The probe head of a wafer test card must sit at the right height over a substrate whose solder thickness varies. This part makes up the difference.

1. Below it: a flat ring, 82 mm square, with a 48 mm square opening.
2. Above it: a flat block, 64 mm square with 3.5 mm corner radii.
3. The step to fill is usually 0.3 mm but ranges from 0.05 to 0.65 mm.
4. M2 screws pass at (±28.5, ±28.5), (0, ±28.5), and at (28.5, 14) and its three quarter-turns, measured from the centre.
5. Dowels of 2.5 mm end at the neighbouring faces at (±28.5, 0) and may stand slightly proud.
6. The block shifts up to 0.3 mm sideways before it is clamped, and nothing here may hinder that.
7. One per card, 200 cards a year, in clean-room air at 15 to 85 °C.

Only thickness matters to the probes, so this is a flat profile cut from rolled stainless 304 shim stock, whose gauge is already even. The usual piece is 0.3 mm. One laser path cuts every other thickness, and the burr is stoned off because it would tilt the head.

The outline follows the block at 64 mm square and the opening follows the ring at 48 mm, which gives a band 8 mm wide under the whole clamped area.

All twelve holes are 3.1 mm. Round a 2 mm screw that leaves 0.55 mm, more than the 0.3 mm the block may shift, so the shim never locates anything. The same size clears a 2.5 mm dowel that stands a little proud. At the corners 1.95 mm of metal remains outside the holes.

The part in build123d (millimetres):

```python
"""Head shim."""

from build123d import *

def four(*points):
    """Each point and its mirror images about both axes."""
    return sorted({(i * x, j * y) for x, y in points for i in (1, -1) for j in (1, -1)})


def pinwheel(x, y):
    """A point at four quarter turns."""
    return [(x, y), (-y, x), (-x, -y), (y, -x)]


RING_OPENING = 48
HEAD_R = 3.5
SHIM_T = 0.3  # picked from 0.05 to 0.65 to suit the substrate's solder: it sets how hard the probes press on the substrate
HEAD = 64
HEAD_GRID = 28.5
HEAD_SCREWS = four((HEAD_GRID, HEAD_GRID), (0, HEAD_GRID))
SPACER_SCREWS = pinwheel(HEAD_GRID, 14)
SHIM_HOLE_D = 3.1
HEAD_PINS = four((HEAD_GRID, 0))


def shim_profile():
    with BuildSketch() as s:
        RectangleRounded(HEAD, HEAD, HEAD_R)
        RectangleRounded(RING_OPENING, RING_OPENING, HEAD_R, mode=Mode.SUBTRACT)
        with Locations(HEAD_SCREWS + SPACER_SCREWS + HEAD_PINS):
            Circle(SHIM_HOLE_D / 2, mode=Mode.SUBTRACT)
    return s.sketch


with BuildPart() as p:
    extrude(shim_profile(), SHIM_T)

result = p.part
```
